- Root rib of a small aircraft's tail panel. It closes the panel where it is glued to the fitting on the boom.
- Datum: the hinge line of the control surface, x forward; the section is symmetric about z = 0.
- The skins' inside is about 28 mm apart at most (x = 107) and 20 mm at x = 20. The nose lies at x = 188.
- A plywood web closes the panel's rear, with its front face at x = 20.
- The spar's outer tube, 12 mm across, passes at x = 68 and carries the bending.
- Servo leads pass through at x = 123.
- Load: 45 N of air load up to 50 mm off the spar, a twist of 2.3 N m.
- Make 60 a year, one shape for both sides.

The spar takes the bending, so what reaches this rib is twist: 2.3 N m that has to go from the skins into the fitting through glue. Plywood bonds well on face and edge. I cut it by laser from 3 mm birch.

It runs from the rear web at x = 20 to about x = 186, just short of the nose, and follows the skins with a thin gap for glue. The section is symmetric, so the same rib turned over fits the other panel.

The spar hole is 12.15 mm. Ahead of it one long window, 65 x 18 mm with round ends, saves weight and passes the leads. It leaves about 4 mm along each skin and 6 mm beside the spar hole. Behind the spar the wood stays whole, as the rib gets shallower there and has the web's glue line at its end.

The part in OpenSCAD (millimetres):

```openscad
// Tail rib A, drawn flat: x runs forward from the hinge line, y is the brief's z, and the plywood's thickness lies about z = 0.

$fn = 96;

SEAM = 0.09;  // half the glue line between two shells
PLAY = 0.15;  // of the spar's tube in its hole
THIN_PLY = 3;
SKIN = 0.3;  // on a liner or a core
HINGE = 0;
SHROUD = 6;
LUG_REACH = 17;
TAIL_FOIL = 0.052;
TAIL = [[0, 189, 271], [530, 103, 153]];  // station, nose, chord
TAIL_SPAR = 68;
TAIL_DOUBLER_D = 12;
TAIL_RIB = 0;
TAIL_WINDOW = [80, 145];
WINDOW_HEIGHT = 18;
STEPS = 16;  // facets between two points of the aerofoil
eps = 0.01;

// Half the thickness of a NACA four-digit section at u of its chord.
function height(u, chord) =
    TAIL_FOIL * chord * (2.969 * sqrt(u) - 1.26 * u - 3.516 * pow(u, 2) + 2.843 * pow(u, 3) - 1.015 * pow(u, 4))
    + 0.25 * u;

// The upper side of a section from its leading edge back to x = end.
function aerofoil(row, end, inset) =
    let (nose = row[1], chord = row[2], last = (nose - end) / chord)
    [
        [nose - inset, SEAM],
        for (k = [1:14])
            let (
                u = last * pow(k / 14, 2),
                slope = (height(u + 1e-6, chord) - height(u, chord)) / 1e-6 / chord,
                inward = inset / norm([1, slope])
            )
            [nose - u * chord - (k < 14 ? inward * slope : 0), SEAM + height(u, chord) - inward]
    ];

function panel_points(y, end, inset) =
    let (
        a = aerofoil(TAIL[0], end, inset),
        b = aerofoil(TAIL[1], end, inset),
        t = (y - TAIL[0][0]) / (TAIL[1][0] - TAIL[0][0])
    )
    a + (b - a) * t;

// The slope at a, of the cubic through four evenly timed points.
function end_slope(a, b, c, d) = (-11 * a + 18 * b - 9 * c + 2 * d) / 6;

// The slopes of a smooth cubic spline at its points, from the i-th on.
function slopes(p, i = 0, c0 = 0, d0 = [0, 0]) =
    let (n = len(p) - 1)
    i == n ? [-end_slope(p[n], p[n - 1], p[n - 2], p[n - 3])] :
    let (
        c = i == 0 ? 0 : 1 / (4 - c0),
        d = i == 0 ? end_slope(p[0], p[1], p[2], p[3]) : c * (3 * (p[i + 1] - p[i - 1]) - d0),
        rest = slopes(p, i + 1, c, d)
    )
    [d - c * rest[0], each rest];

function foil_curve(p) =
    let (m = slopes(p), n = len(p) - 1)
    [
        for (i = [0:n - 1], k = [0:STEPS - 1])
            let (t = k / STEPS, s = 1 - t)
            (1 + 2 * t) * s * s * p[i] + t * s * s * m[i]
            + t * t * (3 - 2 * t) * p[i + 1] - t * t * s * m[i + 1],
        p[n]
    ];

top = foil_curve(panel_points(TAIL_RIB + THIN_PLY, HINGE + SHROUD, SKIN + 2 * SEAM));
rear = HINGE + LUG_REACH + THIN_PLY;
front = max([for (p = top) p[0]]) - 2;

module rib_outline() {
    bottom = [for (i = [len(top) - 1:-1:0]) [top[i][0], -top[i][1]]];
    intersection() {
        polygon(concat(top, bottom));
        translate([rear, -50]) square([front - rear, 100]);
    }
}

// Lightening hole, which is the duct for the leads too.
module rib_window() {
    r = WINDOW_HEIGHT / 2;
    hull()
        for (x = [TAIL_WINDOW[0] + r, TAIL_WINDOW[1] - r])
            translate([x, 0]) circle(r);
}

module make_tail_rib() {
    difference() {
        linear_extrude(THIN_PLY, center = true) rib_outline();
        linear_extrude(THIN_PLY + 2 * eps, center = true) {
            translate([TAIL_SPAR, 0]) circle(d = TAIL_DOUBLER_D + PLAY);
            rib_window();
        }
    }
}

make_tail_rib();
```
